- Place: between two rotary shaft seals at the wet end of an underwater thruster.
- Job: backs the outer seal against water pressure, and keeps a store of grease at the inner seal's lip, at least 0.5 ml.
- Bore of the housing: 22 mm. The seals' facing sides are 5 mm apart.
- Shaft: 10 mm, turning at up to 3,700 rpm, not to be touched.
- Load: 0.8 MPa on the outer seal, about 240 N along the axis toward the inner one.
- Surroundings: grease, and a trace of sea water once the outer lip wears.
- It goes in by hand after the inner seal. Quantity: 500 a year.

The ring fills the 5 mm between the seals and slides in at 21.9 mm, 0.1 mm under the bore. The seals shut it in, so it needs no fastening.

Its two sides differ. Toward the outer seal it is a solid wall, 2 mm thick, with a bore of 12 mm: that supports the seal close to the shaft and stays 1 mm clear of it. Toward the inner seal it is hollowed to 18.5 mm for 3 mm. Round a 10 mm shaft that room holds 0.57 ml of grease, right at the lip.

The 240 N passes to the inner seal through the rim that remains, about 88 mm2, so the pressure is under 3 MPa.

I turn it from 6061-T6 bar and tumble it. The grease covers it, so it stays uncoated.

CAD program (CadQuery, mm):

```python
"""Seal backing ring."""

import cadquery as cq

EDGE = 0.3  # edge break
BACKING_D, BACKING_BORE, BACKING_T = 21.9, 12, 5  # between the seals; it backs the outer one
GREASE_ROOM_D, GREASE_ROOM_L = 18.5, 3  # in that ring, open to the inner lip

ring = (
    cq.Workplane("XZ")
    .polyline([
        (GREASE_ROOM_D / 2, 0),
        (BACKING_D / 2 - EDGE, 0),
        (BACKING_D / 2, EDGE),
        (BACKING_D / 2, BACKING_T - EDGE),
        (BACKING_D / 2 - EDGE, BACKING_T),
        (BACKING_BORE / 2 + EDGE, BACKING_T),
        (BACKING_BORE / 2, BACKING_T - EDGE),
        (BACKING_BORE / 2, GREASE_ROOM_L),
        (GREASE_ROOM_D / 2, GREASE_ROOM_L),
    ])
    .close()
    .revolve(360, (0, 0, 0), (0, 1, 0))
)

result = ring
```
